A 7 mm power cable enters the side of a small servo motor and needs a cap that covers the connection, holds the cable and presses on a rubber seal. The datums are the housing's side face and the line through two M2 threads, 7.8 mm either side of the middle and 3.6 mm deep. From 2.7 mm ahead of that line the face slopes away to the rear by 1°. The seal's flat part is 1.6 mm thick and must be pressed to 1.2 mm. It leaves the face free round the threads, more than 5.85 mm from the middle and from 2 mm ahead of the line to the rear. Its bush surrounds the cable from 11.4 to 14 mm ahead and needs a 4.55 mm radius round it. The cable leaves forward, 6.0 mm above the face, and wears a crimped ferrule 8.4 mm square and 2 mm long. A connector 8.1 mm wide stands 4.6 mm above the face, 2.2 mm behind the line. The cable may be pulled with 50 N. Another cap begins 8 mm behind the line, and height is limited to 16 mm. Output is 20,000 a year.

The cap is a hollow shell with ribs inside, close to live wires, so I injection mould it in flame-retardant PBT with 30% glass. The walls are 1.3 mm, or about 1.05 mm round the screw notches, and the top stands 12 mm above the housing. A solid corner behind each notch would be up to about 4 mm thick, so it would sink and hold voids. The notches therefore run on to the rear edge above the flange, and each foot is cored 2.4 mm deep from below, behind its screw, with a 1.3 mm rim left to stand on. The thickest spot left there is about 2.5 mm, little more than the 2.4 mm flange.

Two feet under the screws stop the seal's squeeze at 1.2 mm, and their soles follow the 1° slope. Under a level rim the seal would be pressed only to 1.36 mm at the rear edge, a squeeze of 15% instead of 25%. The rim therefore slopes with the soles from 2.7 mm ahead of the screws, which brings it 0.16 mm lower at the rear edge and presses the seal to 1.2 mm there too. The seal pushes up mainly at the nose, ahead of the screws. The feet therefore run back 6.7 mm behind them, which gives the screws a lever to hold the nose down.

The ferrule sits in a pocket 2.1 mm long between two ribs, each 1.3 mm thick. The slot through the ribs is about 7.1 mm wide, so the cable passes and the 8.4 mm ferrule does not. The pocket's cheeks, 8.5 mm apart, stop it twisting. The screw heads sit in side notches on a flange 2.4 mm thick, so M2 x 6 screws enter the housing by 2.4 mm.

The part in FreeCAD (millimetres):

```python
"""Power block. x points forward along the cable and z away from the housing; the origin lies midway between the screws, 1.2 mm above the housing's face."""

import math
import FreeCAD as App
import Part
from FreeCAD import Vector

DRAFT = 1
STOCK = 0.4  # machining stock on castings
FRONT_L = 7.5
FRAME_L = 24
BLOCK_WALL = 1.3
BLOCK_SEAT = 2.4
BLOCK_SCREW_Y = 7.8
BLOCK_NOTCH_W, BLOCK_EAR_R, BLOCK_EDGE_R = 4.6, 2.2, 0.5
GASKET_T = 1.6
GASKET_FITTED = 1.2
BUSH_WALL = 1.05
BLOCK_FLANGE_Y = 9.9
FOOT_TOE, FOOT_INSIDE, BLOCK_HOLE = 2, 5.85, 2.2  # two long feet stop the gasket's squeeze at 25%; their heels hold the nose down
SADDLE_RIB, SADDLE_LIFT, SADDLE_PLAY = 1.3, 0.6, 0.1  # two ribs and two cheeks box the ferrule in against pull, push and twist
POWER_BLOCK = dict(z=-33.8, slope=DRAFT, high=10.8, foot=(-6.7, 13.5, 9, 2.5), top=(-4.3, 13.1, 8, 1.2),
                   cable=7, cable_h=4.8, bush=11.4, saddle=11)
FERRULE_L = 2
FERRULE_T = 0.7
FRAME_Z = -FRONT_L
REAR_Z = FRAME_Z - FRAME_L


def polar(r, angle):
    return (r * math.cos(math.radians(angle)), r * math.sin(math.radians(angle)))


def lean(depth, angle=DRAFT):
    return depth * math.tan(math.radians(angle))


def outline(corners, z):
    """A closed, square-cornered outline through (x, y) or (x, y, corner radius)."""
    points = [Vector(c[0], c[1], z) for c in corners]
    bends = []
    for i, c in enumerate(corners):
        r = c[2] if len(c) > 2 else 0
        back = (points[i - 1] - points[i]).normalize()
        ahead = (points[(i + 1) % len(points)] - points[i]).normalize()
        middle = points[i] + (back + ahead) * (r * (1 - math.sqrt(0.5)))
        bends.append((r, points[i] + back * r, middle, points[i] + ahead * r))
    edges = []
    for last, (r, start, middle, end) in zip(bends, bends[1:] + bends[:1]):
        edges.append(Part.LineSegment(last[3], start).toShape())
        if r:
            edges.append(Part.Arc(start, middle, end).toShape())
    return Part.Wire(edges)


def loft(low, high):
    return Part.makeLoft([low, high], True, True)


def half_space(point, tilt):
    """All that lies above a plane through this point, turned about y."""
    space = Part.makeBox(100, 100, 50, Vector(-50, -50, 0))
    space.rotate(Vector(0, 0, 0), Vector(0, 1, 0), tilt)
    space.translate(point)
    return space


def block_outline(block, z, inset=0, flange=0):
    """The section of a block at this height above its foot; the flange widens it."""
    share = z / block["high"]
    rear, front, half, r = (a + (b - a) * share for a, b in zip(block["foot"], block["top"]))
    rear, front, half, r = rear + inset, front - inset, half - inset + flange, max(r - inset, 0.5)
    nose = max(r / 2, 0.5)
    return outline([(rear, -half, r), (front, -half, nose), (front, half, nose), (rear, half, r)], z)


def flange_outline(block, z):
    return block_outline(block, z, flange=BLOCK_FLANGE_Y - block["foot"][2])


def screw_notches(z, grow=0, heel=0):
    """Room for both screw heads, open to the sides; with a heel it runs on to the rear."""
    half, floor = BLOCK_NOTCH_W / 2 + grow, BLOCK_SCREW_Y - BLOCK_EAR_R - grow
    return [outline([(-half - heel, side * floor, 1.4 + grow), (half, side * floor, 1.4 + grow), (half, side * 14), (-half - heel, side * 14)], z) for side in (-1, 1)]


def foot_zones(z):
    """Where the feet stand in place of the gasket: under each screw and on to the rear."""
    return [outline([(-10, side * FOOT_INSIDE), (FOOT_TOE, side * FOOT_INSIDE, 1.4), (FOOT_TOE, side * 14), (-10, side * 14)], z) for side in (-1, 1)]


def bush_section(block, along, grow=0, foot=0, draft=2 * DRAFT):
    """Square to the cable, at this station along it."""
    radius, centre = block["cable"] / 2 + BUSH_WALL + grow, block["cable_h"]
    touch = polar(radius, draft)
    wide = touch[0] + lean(centre + touch[1] - foot, draft)
    left, right = Vector(along, -touch[0], centre + touch[1]), Vector(along, touch[0], centre + touch[1])
    sides = Part.makePolygon([left, Vector(along, -wide, foot), Vector(along, wide, foot), right])
    arch = Part.Arc(right, Vector(along, 0, centre + radius), left).toShape()
    return Part.Face(Part.Wire(sides.Edges + [arch]))


def ferrule_station(block):
    """The middle of the ferrule, along the cable: one rib behind the bush."""
    return block["bush"] - SADDLE_RIB - (FERRULE_L + SADDLE_PLAY) / 2


def drafted_block(start, end, wide, r, top, bottom, draft, y=0):
    """Runs down from a level, rounded rectangle; a positive draft narrows it."""
    levels = []
    for z, grow in ((top, 0), (bottom, -lean(top - bottom, draft))):
        rear, front, half = start - grow, end + grow, wide / 2 + grow
        levels.append(outline([(rear, y - half, r + grow), (front, y - half, r + grow), (front, y + half, r + grow), (rear, y + half, r + grow)], z))
    return loft(*levels)


def block_form(block):
    """The outside of a block."""
    form = loft(block_outline(block, 0), block_outline(block, block["high"]))
    top = max(form.Faces, key=lambda f: f.CenterOfMass.z)
    form = form.makeChamfer(BLOCK_EDGE_R, top.Edges)
    for low, high in zip(screw_notches(BLOCK_SEAT, 0, 10), screw_notches(block["high"] + 1, lean(block["high"]), 10)):
        form = form.cut(loft(low, high))
    return form.fuse(loft(flange_outline(block, 0), flange_outline(block, BLOCK_SEAT))).removeSplitter()


def above_face(block, height):
    """Follows the sloping part of the housing's face, at this height above it."""
    return half_space(Vector(REAR_Z + STOCK - block["z"], 0, height - GASKET_FITTED), -block["slope"])


def block_feet(block):
    """Their soles slope with the face that they stand on."""
    down = Vector(0, 0, -GASKET_T)
    feet = Part.Face(flange_outline(block, 0)).extrude(down)
    zones = Part.makeCompound([Part.Face(zone).extrude(down) for zone in foot_zones(0)])
    return feet.common(zones).common(above_face(block, 0))


def block_rim(block):
    """The wedge that brings the rim down with the sloping face, so the seal is pressed evenly."""
    rim = Part.Face(flange_outline(block, 0)).extrude(Vector(0, 0, -GASKET_T))
    return rim.common(above_face(block, GASKET_FITTED))


def foot_cores(block, z):
    """Hollows in the feet behind the screws, one wall in from the sides and from the screw holes."""
    rear, front = block["foot"][0] + BLOCK_WALL, -BLOCK_HOLE / 2 - BLOCK_WALL
    inside, outside = FOOT_INSIDE + BLOCK_WALL, BLOCK_FLANGE_Y - BLOCK_WALL
    return [drafted_block(rear, front, outside - inside, 0.5, z, -GASKET_T, -DRAFT, side * (inside + outside) / 2) for side in (-1, 1)]


block = POWER_BLOCK

form, feet, roof = block_form(block), block_feet(block), block["high"] - BLOCK_WALL
middle, bush, half = ferrule_station(block), block["bush"], (FERRULE_L + SADDLE_PLAY) / 2
saddle = drafted_block(middle - half - SADDLE_RIB, bush + 10, block["saddle"], 0.5, roof, SADDLE_LIFT, DRAFT)
pocket = drafted_block(middle - half, middle + half, block["cable"] + 2 * FERRULE_T + SADDLE_PLAY, 0.2, roof, SADDLE_LIFT, -DRAFT)
slot, mouth = bush_section(block, middle - 5, SADDLE_PLAY / 2 - BUSH_WALL, draft=DRAFT), bush_section(block, bush - 1)

room = loft(block_outline(block, 0, BLOCK_WALL), block_outline(block, roof, BLOCK_WALL))
room = room.makeFillet(0.4, max(room.Faces, key=lambda f: f.CenterOfMass.z).Edges)
for low, high in zip(screw_notches(0, BLOCK_WALL - 0.3, 10), screw_notches(roof, BLOCK_WALL - 0.1, 10)):
    room = room.cut(loft(low, high))
room = room.cut(saddle).fuse(pocket).removeSplitter()
floor = min(room.Faces, key=lambda f: f.CenterOfMass.z)
room = room.fuse(floor.extrude(Vector(0, 0, -GASKET_T))).removeSplitter()  # on down through the sloping rim

bush_seat = mouth.extrude(Vector(8, 0, 0)).common(half_space(Vector(bush, 0, roof), 90 + DRAFT))

cap = form.fuse(block_rim(block)).removeSplitter()
cap = cap.cut(room).cut(bush_seat)
cap = cap.cut(slot.extrude(Vector(10, 0, 0)))
cap = cap.fuse(feet).removeSplitter()
for core in foot_cores(block, BLOCK_SEAT - BLOCK_WALL):
    cap = cap.cut(core)
for y in (-BLOCK_SCREW_Y, BLOCK_SCREW_Y):
    cap = cap.cut(Part.makeCylinder(BLOCK_HOLE / 2, 20, Vector(0, y, -5)))

result = cap.removeSplitter()
Part.show(result)
```
